Your part keeps water from the punctures where metal teeth pierce two cable cores, at −50 to +50 °C. It lies in a nylon jaw's face; z=0 is that face, z points to the cores, y runs from the bolt axis.

The bed has R8 troughs, 3 mm deep, at y=12.8 (main) and −12.5 (tap), and a 1 mm deck between. Two blades, 2.5 mm thick at x=±9.5, have points at z=3 (y=12) and z=3.6 (y=−12.5), and a bridge between them up to z=4.6, which needs covering. Plastic guides, 13.4 x 11.6 mm, surround the bolt.

Main cores measure 7 to 16 mm, taps 6 to 9.5 mm. On the thinnest pair the jaws stop 8.4 mm apart; the opposing cover is 2.2 mm high. A thin main pushed in too far must find its teeth, while a thick one needs that room. We make 500,000 a year.

A loose gasket could shift or be left out, so the seal is a second shot of TPE, in a grade that bonds to the nylon.

Four pads, each 7.6 x 9.8 mm, surround the teeth. Their grooves, R6.5 and R4.5, have floors 1.1 mm below the points, at z=1.9 and 2.5. With the jaws 8.4 mm apart, a 7 mm main sinks (7 − 4.6)/2 = 1.2 mm into each pad and a 6 mm tap (6 − 3.4)/2 = 1.3 mm. The tap pads are 4 mm high, so opposing ones would meet only at 8 mm.

Those depths hold at the cores' lowest lines. A 7 mm main curves up faster than its groove: at the outer edge of its punctures, y=14.3, its surface lies at z = 4.2 − √(3.5² − 2.3²) = 1.6 and the groove at 8.4 − √(6.5² − 1.5²) = 2.1, so it sinks only 0.5 mm. Water would get in there first, so test the thinnest main under water, also after cold at −50 °C.

Over each bridge lies 1 mm of rubber, up to z=5.6. That clears the opposing cover by 0.6 mm. On the main side the ridge ends in a 35° ramp from y=7.1 to 9.3, which leads a thin core onto the teeth and yields to a thick one. A dry core held hard inward may still stick there.

A 13.8 x 14 mm window clears the guides.

CAD program (build123d, mm):

```python
"""Upper seal."""

from math import radians, tan
from build123d import *

MAIN_Y, TAP_Y = 12, -12.5  # cable axes, from the bolt
GROOVE_Y = 12.8  # middle of the main groove: thick cores rest on the back stop, and so lie further out
DRAFT = 0.6
DECK = 1  # the seal's web lies this deep in the face
TROUGH_R, TROUGH_DEPTH = 8, 3
BLADE_T, BLADE_X = 2.5, 9.5
UPPER_BLADE = (4.6, (8.3, 5.6, 3), 2.6)  # top of the bridge; depths of the back's middle, shoulders and ends; of the key hole
BRIDGE_L, BACK_L, SHOULDER_Y, BLADE_R = 4, 6, 11.5, 2
TOOTH_H, HAUNCH, TOOTH_LAND, TOOTH_R = 3.2, 2.5, 0.4, 0.5  # the bridge joins the teeth under the cables' insulation
FLANK_ANGLE, GULLET_ANGLE = 28, 18
MAIN_TEETH = (MAIN_Y, 2.8, 3)  # place, pitch and height, for conductors of 4.7 to 12
TAP_TEETH = (TAP_Y, 2.4, 3.6)  # for conductors of 3.8 to 6
KEY_D = 3  # the nylon runs through this hole
PAD_X, PAD_L, PAD_W, MAIN_PAD_H, TAP_PAD_H = 9.9, 7.6, 9.8, 2.9, 4
MAIN_GROOVE, TAP_GROOVE = (GROOVE_Y, 6.5), (TAP_Y, 4.5)  # place and radius, for HD 626 cores of 7 to 16 and 6 to 9.5
PROUD = 1.1  # teeth above the groove's floor: any core's lowest line sinks 1.2 or more into the pad, a thin core's flanks less
STRIP_W, STRIP_H, SKIN = 5.4, 2.2, 1
RAMP_Y, RAMP_L, RAMP_ANGLE = 7.1, 2.2, 35
WEB_W, WINDOW_L, WINDOW_W = 18, 13.8, 14
UPPER_L = 30.6
STATIONS = [Pos(-BLADE_X, 0), Pos(BLADE_X, 0)]
PADS = [Pos(-PAD_X, 0), Pos(PAD_X, 0)]


def lean(height, angle=DRAFT):
    return height * tan(radians(angle))


def teeth(y, pitch, tip):
    """Corners (y, z, radius) of a pair of teeth before its gullet is cut, from the bridge outward."""
    top = (pitch + TOOTH_LAND) / 2
    return [(y - top - lean(HAUNCH, FLANK_ANGLE), tip - HAUNCH, BLADE_R), (y - top, tip, TOOTH_R),
            (y + top, tip, TOOTH_R), (y + top + lean(TOOTH_H, FLANK_ANGLE), tip - TOOTH_H, BLADE_R)]


def gullet(y, pitch, tip):
    """The V between two teeth. They straddle the conductor, which wedges in it: that centres it and ends the bite."""
    depth = (pitch - TOOTH_LAND) / 2 / lean(1, GULLET_ANGLE)
    half = lean(depth + TOOTH_H, GULLET_ANGLE)
    return [(y, tip - depth, TOOTH_R), (y + half, tip + TOOTH_H, BLADE_T / 2), (y - half, tip + TOOTH_H, BLADE_T / 2)]


def blade_outline(bridge, depths, _):
    def half(y, pitch, tip):
        row = teeth(abs(y), pitch, tip)
        back = [(at, -depth, BLADE_R) for at, depth in zip((BACK_L / 2, SHOULDER_Y, row[-1][0]), depths)]
        return [(BRIDGE_L / 2, bridge, BLADE_R), *row, *back[::-1]]
    return half(*MAIN_TEETH)[::-1] + [(-y, z, radius) for y, z, radius in half(*TAP_TEETH)]


def rounded(corners):
    with BuildSketch(mode=Mode.PRIVATE) as shape:
        Polygon(*[c[:2] for c in corners], align=None)
        for y, z, radius in corners:
            fillet(shape.vertices().sort_by_distance((y, z, 0))[0], radius)
    return shape.sketch


def make_blade(sizes):
    with BuildPart() as blade:
        with BuildSketch(Plane.YZ):
            add(rounded(blade_outline(*sizes)))
            add([rounded(gullet(*row)) for row in (MAIN_TEETH, TAP_TEETH)], mode=Mode.SUBTRACT)
            with Locations((0, -sizes[-1])):
                Circle(KEY_D / 2, mode=Mode.SUBTRACT)
        extrude(amount=BLADE_T / 2, both=True)
    return blade.part


def seal_bed(length=UPPER_L):
    """The room in a jaw's face that takes the seal: two cable troughs and the deck between them."""
    with BuildPart() as bed:
        with BuildSketch(Plane.YZ):
            with Locations((GROOVE_Y, TROUGH_R - TROUGH_DEPTH), (TAP_Y, TROUGH_R - TROUGH_DEPTH)):
                Circle(TROUGH_R)
            Rectangle(2 * MAIN_Y, 2 * DECK)
            split(bisect_by=Plane.XZ)
        extrude(amount=length / 2, both=True)
    return bed.part


def ridge(height):
    """Cover of an upper blade's tall bridge. It ends in a ramp that leads a thin main core onto the teeth, and gives way to a thick one."""
    toe = RAMP_Y + RAMP_L
    with BuildPart() as cover:
        with BuildSketch(Plane.YZ):
            Polygon((-WEB_W / 2, 0), (toe + 0.2, 0), (toe, height - lean(RAMP_L, RAMP_ANGLE)), (RAMP_Y, height),
                    (-BRIDGE_L, height), (-WEB_W / 2, STRIP_H + SKIN), align=None)
        extrude(amount=STRIP_W, both=True)
        with BuildSketch():
            Rectangle(STRIP_W + 0.3, 2 * MAIN_Y)
        extrude(amount=height, taper=1.5, mode=Mode.INTERSECT)
    return cover.part


blade = UPPER_BLADE

with BuildPart() as seal:
    # web and the feet of the pads
    with BuildSketch():
        Rectangle(2 * PAD_X + PAD_L, WEB_W)
        with Locations(PADS), Locations((0, MAIN_Y), (0, TAP_Y)):
            Rectangle(PAD_L, PAD_W)
        RectangleRounded(WINDOW_L, WINDOW_W, 1, mode=Mode.SUBTRACT)
    extrude(amount=-TROUGH_DEPTH)
    add(seal_bed(), mode=Mode.INTERSECT)
    # low strips along the blades' bridges; the ridges cover both
    with BuildSketch(), Locations(PADS):
        Rectangle(STRIP_W, WEB_W)
    extrude(amount=STRIP_H)
    fillet(seal.edges().group_by(Axis.Z)[-1].filter_by(Axis.Y), 0.5)
    # pads, grooved for the cables
    for (y, _, tip), height, (middle, radius) in (MAIN_TEETH, MAIN_PAD_H, MAIN_GROOVE), (TAP_TEETH, TAP_PAD_H, TAP_GROOVE):
        with BuildSketch(), Locations(PADS), Locations((0, y)):
            Rectangle(PAD_L, PAD_W)
        extrude(amount=height, taper=1.5)
        with BuildSketch(Plane.YZ), Locations((middle, tip - PROUD + radius)):
            Circle(radius)
        extrude(amount=UPPER_L / 2, both=True, mode=Mode.SUBTRACT)
    if blade == UPPER_BLADE:
        with Locations(PADS):
            add(ridge(blade[0] + SKIN))
    with Locations(STATIONS):
        add(make_blade(blade), mode=Mode.SUBTRACT)

result = seal.part
```
